A narrow flap on top of a drone's left wing rises to add drag and turn the aircraft. The datum is its hinge axis at the inboard end.

- It shuts into a trough from 2 mm ahead of the axis to 15.5 mm behind it. The floor is 3.3 mm below the axis; the inner end wall is at -0.5 mm. Length available: 210 mm.
- The wing's upper skin, relative to the axis and 15 mm behind it, is at about +0.7 and -1.7 mm at the inner end, and +0.9 and +2.8 mm at the outer end.
- Three wing lugs, 6 mm long and 3.2 mm in diameter, stand at 30, 100 and 170 mm. A 1 mm wire runs through them.
- The servo link's 1.6 mm pin sits at 10 mm along, 2.3 mm ahead of the axis and 8.7 mm below it. The link's fork is 3.4 mm wide with a 2 mm gap, and a slot 5.2 mm wide opens the floor there, from 13 mm behind the axis to 5.5 mm ahead.
- Opens 0 to 60°. Air load 1 N; servo torque up to 0.28 N m.
- Wet weather, -10 to +40 °C. Yearly need: 20.

The blade twists with the wing's skin and carries hinge knuckles and a horn, so one PA12 print replaces several small pieces. It lies flat in the powder, so the layers run along its 207 mm length.

It reaches 15 mm behind the axis and thins to 1.2 mm at the rear edge, which is ample for 1 N spread along it. Three small feet rest on the trough's floor, so that the shut blade is not held by the servo alone.

Each wing lug sits between two 6 mm knuckles with a 1.3 mm bore for the wire. The side gaps are 0.3 mm at the first lug, then 0.6 and 0.9 mm. The lug nearest the horn locates the blade, and the others allow for printing error and growth with heat.

The horn is 1.5 mm thick to enter the fork's 2 mm gap, with a 1.7 mm hole for the pin. Sintered holes this small come out tight, so it is drilled to size after printing.

CAD program (build123d, mm):

```python
"""Left spoiler, drawn in its place on the aircraft: x points forward, y out along the left wing and z up.

The brief's datum lies at SPOILER_FROM. From there the plane SPOILER has x forward, y down and z outboard along the hinge axis.
"""

import math
from bisect import bisect
from collections import namedtuple
from functools import cache
from build123d import *

WING = [
    (14, 118, 114, -228, 104, 13.5, 2.6), (40, 118, 119, -214, 107, 13.5, 2.6), (70, 107, 126, -203, 112, 12.5, 2.3),
    (110, 92, 135, -202, 118, 10.8, 2.1), (154, 81, 145, -207, 126, 10.0, 2.1), (230, 75, 164, -216, 143, 9.6, 2.1),
    (310, 83, 185, -215, 162, 9.3, 2.1), (390, 113, 204, -197, 178, 9.1, 2.1), (440, 140, 212, -181, 184, 8.9, 2.1),
    (490, 164, 214, -164, 185, 8.7, 2.1), (560, 167, 207, -151, 179, 8.8, 2.0), (660, 122, 185, -159, 165, 9.0, 1.8),
    (760, 61, 159, -183, 151, 9.2, 1.6), (860, 8, 140, -197, 137, 9.4, 1.5), (960, -45, 127, -194, 125, 9.6, 1.3),
    (1030, -95, 117, -186, 117, 9.8, 1.2), (1075, -135, 113, -179, 114, 11, 1.0), (1100, -161, 113, -171, 113, 14, 0)]
TRAILING_EDGE = 0.9
REFLEX = 0.72  # the camber line crosses the chord here, so that the wing trims in cruise with its elevons neutral
BOND = 0.1
PLAY = 0.3
HORN_T = 1.5
SPOILER_FROM, SPOILER_TO, SPOILER_LENGTH, SPOILER_WIDTH = (-12.5, 668, 188.5), (-18.5, 871, 146.5), 207, 15
SPOILER_HINGES = (30, 100, 170)
SPOILER_WIRE = 1
SPOILER_KNUCKLE_D, KNUCKLE, KNUCKLE_GAPS = 3.2, 6, (0.3, 0.6, 0.9)  # the lug by the horn locates the blade, the others float
TROUGH_FLOOR = 3.3
SPOILER_HORN = (2.3, 8.7)
Servo = namedtuple("Servo", "length height thick shaft_in arm")
MICRO_SERVO = Servo(23, 17, 8, 5.5, 8)
HORN_HOLE = 1.6


def along(start, end):
    """A plane whose z runs from start to end; in the left wing its x points forward and its y down."""
    way = (Vector(end) - Vector(start)).normalized()
    return Plane(start, x_dir=Vector(1, 0, 0) - way * way.X, z_dir=way)


def shifted(plane, x=0, y=0, z=0):
    return Plane(plane.from_local_coords((x, y, z)), plane.x_dir, plane.z_dir)


def rod(d, z0, z1, on=Plane.XY, x=0, y=0):
    return Solid.make_cylinder(d / 2, z1 - z0, shifted(on, x, y, z0))


def block(x, y, z, on=Plane.XY):
    return Solid.make_box(x[1] - x[0], y[1] - y[0], z[1] - z[0], shifted(on, x[0], y[0], z[0]))


def about(size, middle=0):
    return middle - size / 2, middle + size / 2


def steps(a, b, count):
    return [a + (b - a) * k / count for k in range(count + 1)]


def between(rows, s):
    """The row at s, on smooth curves through the rows."""
    k = min(max(bisect([r[0] for r in rows], s) - 1, 0), len(rows) - 2)

    def slope(j, i):
        a, b, c = rows[max(j - 1, 0)], rows[j], rows[min(j + 1, len(rows) - 1)]
        if a is b or b is c:
            return (c[i] - a[i]) / (c[0] - a[0])
        p, q = b[0] - a[0], c[0] - b[0]
        return ((b[i] - a[i]) * q / p + (c[i] - b[i]) * p / q) / (p + q)

    h = rows[k + 1][0] - rows[k][0]
    t = (s - rows[k][0]) / h
    return [(1 + 2 * t) * (1 - t) ** 2 * rows[k][i] + t * (1 - t) ** 2 * h * slope(k, i) + t * t * (3 - 2 * t) * rows[k + 1][i] + t * t * (t - 1) * h * slope(k + 1, i)
            for i in range(1, len(rows[0]))]


def foil_point(y, s):
    """A reflexed section at station y: s runs from -1 (lower trailing edge) through 0 (nose) to 1 (upper trailing edge)."""
    le_x, le_z, te_x, te_z, thick, camber = between(WING, y)
    u, chord = s * s, le_x - te_x
    half = chord * thick / 20 * (0.2969 * abs(s) - 0.126 * u - 0.3516 * u ** 2 + 0.2843 * u ** 3 - 0.1036 * u ** 4) + TRAILING_EDGE / 2 * u  # NACA four-digit thickness
    mean = le_z + (te_z - le_z) * u + chord * camber * 0.08 * u * (1 - u) * (1 - u / REFLEX)
    return Vector(le_x - chord * u, y, mean + math.copysign(half, s))


def skin_z(x, y, side):
    """Height of the upper (1) or lower (-1) skin."""
    le_x, _, te_x, *_ = between(WING, y)
    return foil_point(y, side * math.sqrt((le_x - x) / (le_x - te_x))).Z


def skin_y(plane, x, z, side):
    """Where the plane's y, through (x, z), meets the upper or lower skin."""
    y = 0
    for _ in range(4):
        p = plane.from_local_coords((x, y, z))
        y += (skin_z(p.X, p.Y, side) - p.Z) / plane.y_dir.Z
    return y


SPOILER = along(SPOILER_FROM, SPOILER_TO)
Control = namedtuple("Control", "hinge station horn servo shaft link elbow reach")  # the blade uses only the station
SPOILER_CONTROL = Control(SPOILER, 10, SPOILER_HORN, MICRO_SERVO, (-36, 17), 34, -1, 17)


def knuckle_spans():
    """The spoiler's knuckles, either side of each of the wing's lugs."""
    return [about(KNUCKLE, z + way * (KNUCKLE + gap)) for z, gap in zip(SPOILER_HINGES, KNUCKLE_GAPS) for way in (-1, 1)]


@cache
def make_left_spoiler():
    front, rear, station = -SPOILER_WIRE / 2 - PLAY, -SPOILER_WIDTH, SPOILER_CONTROL.station
    with BuildPart() as blade:
        for z in steps(0, SPOILER_LENGTH, 5):
            top_front, top_rear = (skin_y(SPOILER, x, z, 1) - 0.3 for x in (front, rear))
            with BuildSketch(SPOILER.offset(z)):
                Polygon((front, top_front), (front, 1.4), (rear, top_rear + 1.2), (rear, top_rear), align=None)
        loft()
        add([block((-2.1, 0), about(10), about(KNUCKLE + 2 * gap, z), SPOILER) for z, gap in zip(SPOILER_HINGES, KNUCKLE_GAPS)], mode=Mode.SUBTRACT)
        add([rod(SPOILER_KNUCKLE_D, *span, SPOILER) for span in knuckle_spans()])
        for z in SPOILER_HINGES:  # feet that shut on the floor of the trough
            add(block((-9, -5), (skin_y(SPOILER, -9, z, 1) + 0.8, TROUGH_FLOOR), about(2, z), SPOILER))
        with BuildSketch(SPOILER.offset(station)):
            Polygon((-1, 0.5), (0.8, 1.6), (SPOILER_HORN[0] + 1.6, SPOILER_HORN[1] - 1), (SPOILER_HORN[0] - 1.6, SPOILER_HORN[1] + 1), (-8, 0.2), align=None)
            with Locations(SPOILER_HORN):
                Circle(2.2)
                Circle((HORN_HOLE + BOND) / 2, mode=Mode.SUBTRACT)
        extrude(amount=HORN_T / 2, both=True)
        add(rod(SPOILER_WIRE + PLAY, 0, SPOILER_LENGTH, SPOILER), mode=Mode.SUBTRACT)
    return blade.part


result = make_left_spoiler()
```
